This is the top half of a 2.76 kg mapping drone's centre body; 300 are needed a year. With x right, y forward and z up, it meets the lower half at z = 130, falling to about 108 at y = 245 and 107 at the tail end (y = -197), over two 8 × 16 mm pegs at x = ±57, y = -40. Root ribs close it at x = ±143.5. It half encloses two cross sleeves, 12 mm at y = 45, z = 130 and 8 mm at y = -22, z = 128.5, which carry 40 N of lift per wing, and lock housings 36 mm long and 19 mm high at y = 105. A 30 × 56 × 13 mm speed controller hangs at y = -95 from z = 134.5. A 25 mm antenna plate sits at y = -49, z = 139. A lift-off panel, 88 mm wide, covers y = 8 to 92.5, and a battery hatch, about 100 mm wide, the middle ahead of it, then the whole nose from y = 245. A 53 mm motor liner enters the tail. Four 6 × 3 mm magnets, flush with the panel's seat at x = ±32, y = 60 and x = ±29, y = 20, hold the panel. A 69.5 mm camera stands under it at y = 91, up to z = 133.5. The roots also hold 13 × 8 mm wiring sockets at y = 27, z = 130, and on the left a 16 × 16 × 5 mm compass at y = 7. A 4 mm pitot tube runs forward out of the right shoulder at x = 73, z = 117.5.

The part is large, light and full of seats, and the sleeves carry the concentrated load. I mould it in EPO foam, with the joint face, bays and grooves on the core and the back with its openings in the cavity. The bays have 1.5° of draft or more, and the hatch opening, the panel's seat and the straight sides of the liner's bore have 1.5° too: upright walls, up to 26 mm deep in the opening, would drag in the mould. The opening has its outline at z = 130, and is 0.6 mm narrower on each side at z = 108. I ask the hatch's designer to lean its edge by the same 1.5° about z = 130, which keeps the 0.4 mm gap all round; left upright, it would foul this half by 0.2 mm at z = 108. Were both leaned from z = 108 up, the hatch would run 0.2 mm into the panel.

Sleeves and locks lie half in this moulding, so they are laid in place before the body is closed. The peg holes have 0.15 mm of play and set the two halves to each other.

The trailing edge is only 3 mm thick, the least that beads fill. Split at the joint it would be two edges of 1.5 mm, so outside x = ±60 and aft of y = -76 all of it belongs to this half.

The shoulders are hollowed to 6 mm walls to save mass. About 8.5 mm of foam remains over the speed controller. The panel's seat is sunk to z = 139, with 0.5 mm of clearance round its edge, which the draft opens to 0.7 mm at the top. The pockets for its two rear magnets go down to z = 136, and the hollow beneath reaches up to 135: that alone would leave 1 mm of foam, where beads need 3. So each has a 12 mm boss under it, down to z = 133, which makes it 3 mm.

The part in build123d (millimetres):

```python
"""Upper body."""

import math
from bisect import bisect
from functools import cache
from itertools import accumulate
from build123d import *

CHORD_Z = 130  # chord plane, and the parting of the wing moulds
SEAM_X = 145  # where a panel meets the body
RIB_T = 1.5
BODY_X = SEAM_X - RIB_T
ROOT_LE, ROOT_TE = 190, -104
UP, DOWN = 0.046, 0.049  # section above and below the chord plane, of the chord
TE_LAND = 3  # thinnest edge that foam beads fill
DRAFT = 1.5
SHUT_OFF = 4  # lean of the walls on which the two halves of a mould shut
TAIL_Y = -197
THRUST_Z = 109
NOSE_Z = 88
PLAN = ((-6, 369, -290, 98, 165, 0.5), (6, 369, -290, 98, 165, 0.5), (19, 367, -256, 98, 175, 0.5), (31, 362, -196, 108, 180, 0.55), (42, 352, -150, 122, 185, 0.68),
        (52, 333, -128, 135, 185, 0.78), (59, 298, -117, 130, 185, 0.82), (66, 244, -111, 112, 185, 0.86), (77, 216, -105, 100, 190, 0.92), (96, 207, -102, 95, 200, 1),
        (120, 201, -99, 92, 210, 1), (SEAM_X, ROOT_LE, ROOT_TE, 88, 206, 1), (195, 168, -114, 84, 198, 1))
PROFILE = ((-300, 143, 75, 60), (-200, 143, 75, 60), (-120, 142, 70, 56), (-40, 142, 66, 54), (20, 147, 55, 57), (90, 150, 34, 60), (160, 145, 35, 60), (240, 135, 36, 64),
           (320, 135, 37, 70), (380, 135, 37, 70))
SPINE = 44  # half width of the back's hump
NOSE_DROP = ((150, 0), (190, 0), (236, 19), (300, CHORD_Z - NOSE_Z), (335, CHORD_Z - NOSE_Z), (400, CHORD_Z - NOSE_Z))
TAIL_DROP = ((-300, CHORD_Z - THRUST_Z), (-190, CHORD_Z - THRUST_Z), (-140, 34), (-100, 24), (-55, 0), (-25, 0))
TAIL_FADE = ((0, 1), (55, 1), (120, 0), (140, 0))
TRAIL_X, TRAIL_Y = 60, -76  # outside and aft of these the thin trailing edge is all of the upper moulding
HATCH_PLAN = ((45, 93), (53, 165), (47, 245), (80, 245), (80, 400))  # right half, at the chord plane
PEG, HATCH_PEG, BODY_PEG = (8, 16), (47, 303, 97), (57, -40, 133.5)  # moulded pegs that place the hatch and the upper body: x, y and top
PANEL_FRONT, PANEL_BACK, PANEL_SEAT = (44, 92.5), (40, 8), 139  # black top panel: corners, and its seat in the foam
PANEL_MAGNETS = ((32, 60, PANEL_SEAT), (29, 20, PANEL_SEAT))
PANEL_BOSS = (12, 133)  # under the rear magnets, which lie over a hollow: its width, and its foot
MAGNET = (6, 3)
HELIX_Y = -49
HELIX_Z = 140.5
HELIX = (25, 52)
CAMERA_Y = 91
CAMERA_D = 69.5
TRAY_BACK = -64
NICHE_X, NICHE_Y, NICHE_Z = 122, (-12, 33), (124, 135)
COMPASS_Y = 7
COMPASS_SLOT = (18, 7)
ESC = (30, 56, 13)
ESC_Y = -95
ESC_ROOF = 134.5
PITOT_X = 73
PITOT_Y = 183
PITOT_Z = 117.5
PITOT_D = 4
LINER_D = 53
LINER_FLAT = 23.5
BODY_WALL, ROOT_CELL = 6, (59, 126, 57, 180)  # the shoulders beside the pod are hollow
UPPER_BAYS = (
    (40, TRAY_BACK + 4, 30, ESC_ROOF, 110, 6),  # over the tray
    (ESC[0] / 2 + 0.3, ESC_Y - ESC[1] / 2 - 0.3, -50, ESC_ROOF, 125, 3),  # the speed controller's seat
    (22, -156, -48, ESC_ROOF - 3.5, 90, 6), (28, -152, -46, 124, 91, 6))  # its leads, and the air beside it
PANEL_WELL = (21, 24, 100, 122, 160, 6)
MAIN_Y = 45
MAIN_D = 10
REAR_Y = -22
REAR_D = 6
REAR_DROP = 1.5
TUBE_WALL = 1
LEAD_D = 4.6  # the servo lead's way
PLUG_Y = 27
PLUG = (12, 10, 5)
SOCKET_BODY, SOCKET_FLOAT = (13, 8), 0.5  # the root socket floats behind its rib, and follows the plug
LOCK_Y, LOCK = 105, (12, 36, 19)  # housing: deep, long, high
MOTOR_L = 46


def tan(degrees):
    return math.tan(math.radians(degrees))


def cos(degrees):
    return math.cos(math.radians(degrees))


def sin(degrees):
    return math.sin(math.radians(degrees))


@cache
def faired(rows):
    """The rows with their corners rounded off, as a batten lies."""
    for _ in range(4):
        rows = (rows[0], *(tuple(p + (q - p) * t for p, q in zip(a, b)) for a, b in zip(rows, rows[1:]) for t in (0.25, 0.75)), rows[-1])
    return rows


def along(table, v):
    rows = faired(table)
    k = min(max(bisect(rows, (v,)), 1), len(rows) - 1)
    a, b = rows[k - 1], rows[k]
    t = min(max((v - a[0]) / (b[0] - a[0]), 0), 1)
    return [p + (q - p) * t for p, q in zip(a[1:], b[1:])]


def parting_z(x, y):
    return CHORD_Z - along(NOSE_DROP, y)[0] - along(TAIL_DROP, y)[0] * along(TAIL_FADE, abs(x))[0]


def swell(y, side, front, back, nose, run, blunt, depth):
    """A section's height over (side 1) or under (-1) its middle line: a round nose, and a run-out with a little reflex."""
    a, b = max(1 - (front - y) / (nose * (1 - 0.12 * side)), 0), max(1 - (y - back) / run, 0)
    full = math.sqrt(max(1 - a * a, 0)) * max(1 - b ** (2.6 - 1.1 * blunt - 0.1 * side), 0) ** blunt
    return depth * full + side * TE_LAND / 2 * (front - y) / (front - back)


def body_z(x, y, side):
    crown, keel, belly = along(PROFILE, y)
    mid, chord = parting_z(x, y), ROOT_LE - ROOT_TE
    if side > 0:
        wing = CHORD_Z + UP * chord - along(NOSE_DROP, y)[0] / 2.2
        full = wing + (crown - wing) * math.exp(-((x / SPINE) ** 2))
    else:
        wing = mid - DOWN * chord
        full = wing + (keel - wing) * math.exp(-((x / belly) ** 4))
    return mid + swell(y, side, *along(PLAN, abs(x)), full - mid)


def section_points(x, front, back, height, count=24):
    """From the trailing edge along the underside, round the nose and back over the top."""
    turn = 170 / count
    ys = [(k, front + (back - front) * (1 - cos(k * turn)) / (1 - cos(170))) for k in range(-count, count + 1)]
    return [Vector(x, y, height(x, y, 1 if k > 0 else -1)) for k, y in ys]


def section(points):
    return Wire([Edge.make_spline(points, parameters=list(range(len(points)))), Edge.make_line(points[-1], points[0])])


def at(origin, z_dir=(0, 0, 1), x_dir=None):
    return Location(Plane(origin=origin, x_dir=x_dir, z_dir=z_dir))


REAR_Z = CHORD_Z - REAR_DROP


def block(x0, x1, y0, y1, z0, z1):
    return Solid.make_box(x1 - x0, y1 - y0, z1 - z0, Plane((x0, y0, z0)))


def rod(d, start, way, length):
    way = Vector(way)
    return Solid.make_cylinder(d / 2, length, Plane(origin=start, x_dir=(0, 0, 1) if abs(way.Z) < 0.01 else None, z_dir=way))


def trough(d, place, length, rise=10, lean=0):
    """A round-bottomed groove along the place's z, open toward its x; its walls may lean outward."""
    x, y = -d / 2 * sin(lean), d / 2 * cos(lean)
    mouth = y + (rise - x) * tan(lean)
    with BuildPart() as groove:
        with BuildSketch(Plane(place)):
            Circle(d / 2)
            Polygon((x, -y), (rise, -mouth), (rise, mouth), (x, y), align=None)
        extrude(amount=length)
    return groove.part


def well(x0, x1, y0, y1, floor, mouth, r=3, draft=DRAFT):
    """A pocket with round corners, which opens from its floor toward its mouth by the draft."""
    with BuildPart() as pocket:
        for z, more in ((floor, 0), (mouth, abs(mouth - floor) * tan(draft))):
            with BuildSketch(Plane.XY.offset(z)):
                with Locations(((x0 + x1) / 2, (y0 + y1) / 2)):
                    RectangleRounded(abs(x1 - x0) + 2 * more, y1 - y0 + 2 * more, r + more)
        loft(ruled=True)
    return pocket.part


def bay(half, *sizes):
    return well(-half, half, *sizes)


def round_well(d, x, y, floor, mouth):
    deep = abs(mouth - floor)
    return Solid.make_cone(d / 2, d / 2 + deep * tan(DRAFT), deep, Plane((x, y, floor), (1, 0, 0), (0, 0, mouth - floor)))


def prism(corners, z0, z1, grow=0, r=0, taper=0):
    with BuildPart() as bar:
        with BuildSketch(Plane.XY.offset(z0)) as plan:
            Polygon(*corners, align=None)
            if r:
                fillet(plan.vertices(), r)
            if grow:
                offset(amount=grow)
        extrude(amount=abs(z1 - z0), dir=(0, 0, math.copysign(1, z1 - z0)), taper=taper)
    return bar.part


def raised(skin, by, *plans):
    """The skin, lifted, over these plans."""
    return [skin.moved(Pos(0, 0, by)) & plan for plan in plans]


def whole(half):
    return (*half, *((-x, *rest) for x, *rest in half[::-1]))


@cache
def body_form():
    """The blended centre body: sections along the span, closer together where the outline turns fast."""
    xs = [k / 4 for k in range(4 * 170 + 1)]
    run = [0, *accumulate(math.hypot(b - a, sum(abs(p - q) for p, q in zip(along(PLAN, a)[:2], along(PLAN, b)[:2])) / 3) for a, b in zip(xs, xs[1:]))]
    half = [xs[min(bisect(run, run[-1] * k / 26), len(xs) - 1)] for k in range(1, 27)]
    return Solid.make_loft([section(section_points(x, *along(PLAN, abs(x))[:2], body_z)) for x in (*(-x for x in half[::-1]), 0, *half)])


@cache
def body_skin():
    return body_form() & block(-BODY_X, BODY_X, TAIL_Y, 400, 0, 200)


def pegs(x, y, top, play=0):
    """A pair of tapered pegs that stand on the joint face, or with play their holes."""
    (wide, long), foot = PEG, parting_z(x, y) - 4
    plan = ((-wide / 2, -long / 2), (wide / 2, -long / 2), (wide / 2, long / 2), (-wide / 2, long / 2))
    return [Pos(s * x, y) * prism(plan, foot, top + 2 * play, play, 2.5, 3 * DRAFT) for s in (1, -1)]


@cache
def under_parting():
    """All that lies under the joint of the two body mouldings."""
    rows = [[Vector(x, y, parting_z(x, y)) for y in range(-250, 431, 17)] for x in range(-190, 191, 10)]
    form = Solid.make_loft([Wire([Edge.make_spline(row, parameters=list(range(len(row)))), *Wire.make_polygon([row[-1], (row[0].X, row[-1].Y, -40), (row[0].X, row[0].Y, -40), row[0]], close=False).edges()]) for row in rows])
    return form.fuse(*pegs(*HATCH_PEG), *pegs(*BODY_PEG))


def trailing_edges():
    return [well(s * TRAIL_X, s * 160, -150, TRAIL_Y, 100, 134, 6, SHUT_OFF) for s in (1, -1)]


def sleeve_d(joiner):
    return joiner + 2 * TUBE_WALL


def magnet_pockets(places, way):
    return [rod(MAGNET[0] + 0.1, (x, y, z - way), (0, 0, way), MAGNET[1] + 1) for x, y, z in whole(places)]


def root_pockets(side):
    """What the upper (1) or lower (-1) body moulding holds of the wing roots: sleeves, locks, sockets, the leads' way, the pitot tube and a slot for the compass."""
    mouth, opening = CHORD_Z - 4 * side, (0, 0, -side)
    cuts = [rod(sleeve_d(MAIN_D) + 0.1, (-SEAM_X, MAIN_Y, CHORD_Z), (1, 0, 0), 2 * SEAM_X), trough(sleeve_d(REAR_D) + 0.1, at((-SEAM_X, REAR_Y, REAR_Z), (1, 0, 0), opening), 2 * SEAM_X, 5)]
    cuts.append(well(-NICHE_X, NICHE_X, *NICHE_Y, NICHE_Z[side > 0], mouth, draft=SHUT_OFF))
    wide, high = (size / 2 + SOCKET_FLOAT for size in SOCKET_BODY)
    for s in (1, -1):
        cuts += raised(body_form(), -side * BODY_WALL, well(s * ROOT_CELL[0], s * ROOT_CELL[1], *ROOT_CELL[2:], CHORD_Z + 19 * side, CHORD_Z - side, 8))
        cuts.append(well(s * (NICHE_X - 4), s * 150, COMPASS_Y - COMPASS_SLOT[0] / 2, COMPASS_Y + COMPASS_SLOT[0] / 2, CHORD_Z + side * COMPASS_SLOT[1] / 2, mouth, 1))
        cuts.append(well(s * (BODY_X - LOCK[0] - 0.1), s * 150, LOCK_Y - LOCK[1] / 2 - 0.1, LOCK_Y + LOCK[1] / 2 + 0.1, CHORD_Z + side * LOCK[2] / 2, mouth, 1))
        cuts.append(well(s * (SEAM_X - PLUG[0]), s * 150, PLUG_Y - wide, PLUG_Y + wide, CHORD_Z + side * high, mouth, SOCKET_FLOAT))
        cuts.append(rod(LEAD_D, (s * (NICHE_X - 5), PLUG_Y, CHORD_Z), (s, 0, 0), SEAM_X - NICHE_X))
    pitot = trough(PITOT_D + 0.1, at((PITOT_X, PITOT_Y - 10, PITOT_Z), (0, 1, 0), opening), 65, 14, SHUT_OFF)
    return [*cuts, pitot & well(PITOT_X - 9, PITOT_X + 9, PITOT_Y - 15, PITOT_Y + 50, PITOT_Z + 3 * side, PITOT_Z - 15 * side, draft=SHUT_OFF)]  # its end leans too


def motor_room(side):
    """The bore for the collar's liner."""
    bore = trough(LINER_D + 0.2, at((0, TAIL_Y - 5, THRUST_Z), (0, 1, 0), (0, 0, -side)), MOTOR_L + 8, LINER_D / 2 + 1, DRAFT)
    return bore & block(-40, 40, -210, -100, THRUST_Z - LINER_FLAT - 0.1, 150)


def hatch_opening():
    """Leans outward all round, so that it leaves the mould; its plan holds at the chord plane, which keeps the hatch clear of the panel."""
    line = [Vector(*corner) for corner in whole(HATCH_PLAN)]
    outs = [(b - a).normalized().cross(Vector(0, 0, 1)) for a, b in zip(line, (*line[1:], line[0]))]  # each side's way outward
    with BuildPart() as opening:
        for z in (80, 160):
            more = (z - CHORD_Z) * tan(DRAFT)
            corners = [p + (m + n) * (more / (1 + m.dot(n))) for p, m, n in zip(line, (outs[-1], *outs), outs)]
            with BuildSketch(Plane.XY.offset(z)) as plan:
                Polygon(*((p.X, p.Y) for p in corners), align=None)
                fillet(plan.vertices(), 4)
        loft(ruled=True)
    return opening.part


def panel_bosses():
    """They keep 3 mm of foam under the panel's rear magnets."""
    (across, foot), (x, y, _) = PANEL_BOSS, PANEL_MAGNETS[1]
    return [round_well(across, s * x, y, foot, NICHE_Z[1] + 0.5) for s in (1, -1)]


def panel_plan(grow, z0, z1, draft=0):
    with BuildPart() as bar:
        for z in (z0, z1):
            with BuildSketch(Plane.XY.offset(z)) as plan:
                with BuildLine():
                    (x0, y0), (x1, y1) = PANEL_BACK, PANEL_FRONT
                    Polyline((x0, y0), (x1, y1), (-x1, y1), (-x0, y0))
                    ThreePointArc((-x0, y0), (0, y0 + 4), (x0, y0))
                make_face()
                fillet(plan.vertices().group_by(Axis.Y)[0], 12)
                fillet(plan.vertices().group_by(Axis.Y)[-1], 3)
                offset(amount=grow + (z - z0) * tan(draft))
        loft(ruled=True)
    return bar.part


@cache
def upper_cuts():
    """What is sunk into the upper body from beneath, and from above."""
    under = [*root_pockets(1), motor_room(1), *(bay(*sizes) for sizes in UPPER_BAYS), *pegs(*BODY_PEG, 0.15)]
    over = [hatch_opening(), panel_plan(0.5, PANEL_SEAT, 170, DRAFT), round_well(CAMERA_D + 2, 0, CAMERA_Y, 122, 160), bay(*PANEL_WELL),
            round_well(HELIX[0] + 0.2, 0, HELIX_Y, HELIX_Z - 1.5, 150), round_well(12, 0, HELIX_Y, 132, 150), *magnet_pockets(PANEL_MAGNETS, -1)]
    return under, over


def carved(form, *cuts):
    with BuildPart() as piece:
        add(form)
        for cut in cuts:
            add(cut, mode=Mode.SUBTRACT, clean=False)
    return piece.part


@cache
def make_upper_body():
    under, over = upper_cuts()
    body, bosses = carved(body_skin(), under_parting().cut(*trailing_edges()), *over, *under), panel_bosses()
    with BuildPart() as piece:
        add(body, clean=False)
        add(bosses, clean=False)
    return piece.part


result = make_upper_body()
```
